One end of a vacuum manifold's drain has to be shut airtight, yet open up for rinsing with a common spanner. The port is a G1/4 thread in a stainless boss: from the boss's outer face there is first a plain mouth 14.4 mm across and 2.8 mm deep, then thread down to 17 mm, where the drain widens, and an O-ring of 11 × 2 mm must be squeezed 20% in that mouth. An anodised end plate lies flush around the boss and must not be scratched; expect 85 kPa of vacuum, about 6 N m of tightening, filtrate, ethanol, detergent and steam at 121 °C, and a run of 1,500 a year.

The vacuum pulls this plug inwards with only 0.085 × π × 7.2² = 14 N, so sealing and handling shape it, not strength. It is turned from 316 stainless hexagon bar, which stands the filtrate and steam and brings the spanner flats with it.

Under the shoulder a relief 11.2 mm across and 3 mm long carries the O-ring. In the 14.4 mm mouth that leaves a gap of 1.6 mm for the 2 mm cord, the 20% asked for. The 16.8 mm shoulder lands on the boss, metal to metal, so the spanner's torque does not crush the ring.

The stub is 17 mm long and ends where the port's thread ends. A shorter one would leave bare thread in which filtrate could stay.

The hexagon is 17 mm across flats and 6 mm tall. The round shoulder below it is 3 mm thick and keeps the spanner that far off the end plate.

The model, in build123d:

```python
"""Blind plug."""

from math import radians, tan
from build123d import *

G_D = 13.16
G_RELIEF_D = 11.2
G_RELIEF_L = 3
G_STUB = 17
HEX_AF = 17
BLIND_L = 9
WASHER_FACE_D = 16.8
WASHER_FACE_L = 3


def outline(points, plane=Plane.XZ):
    """A closed sketch through the corners; a third number rounds a corner."""
    with BuildSketch() as sketch:
        with BuildLine():
            Polyline([p[:2] for p in points], close=True)
        make_face()
        for a, b, radius in (p for p in points if len(p) == 3):
            fillet(sketch.vertices().sort_by_distance((a, b, 0))[0], radius)
    return plane * sketch.sketch


def stub(shoulder):
    """A G1/4 stub below a shoulder, from its tip: chamfer, thread, relief."""
    r, tip, relief = G_D / 2, shoulder - G_STUB, shoulder - G_RELIEF_L
    return [(r - 1, tip), (r, tip + 1), (r, relief), (G_RELIEF_D / 2, relief), (G_RELIEF_D / 2, shoulder)]


def hex_blank(end):
    """The turned outline of a washer face, and of the hexagon behind it with its corners chamfered at 30 degrees."""
    face, flat, corner, chamfer = WASHER_FACE_D / 2, HEX_AF / 2, HEX_AF / 2 + 1.5, 1.5 * tan(radians(30))
    return [(face, 0), (face, WASHER_FACE_L), (corner, WASHER_FACE_L + chamfer), (corner, end - chamfer), (flat, end)]


with BuildPart() as plug:
    revolve(outline([(0, -G_STUB), *stub(0), *hex_blank(BLIND_L), (0, BLIND_L)]), Axis.Z)
    with BuildSketch():
        RegularPolygon(HEX_AF / 2, 6, major_radius=False)
    extrude(amount=G_STUB, both=True, mode=Mode.INTERSECT)

result = plug.part
```
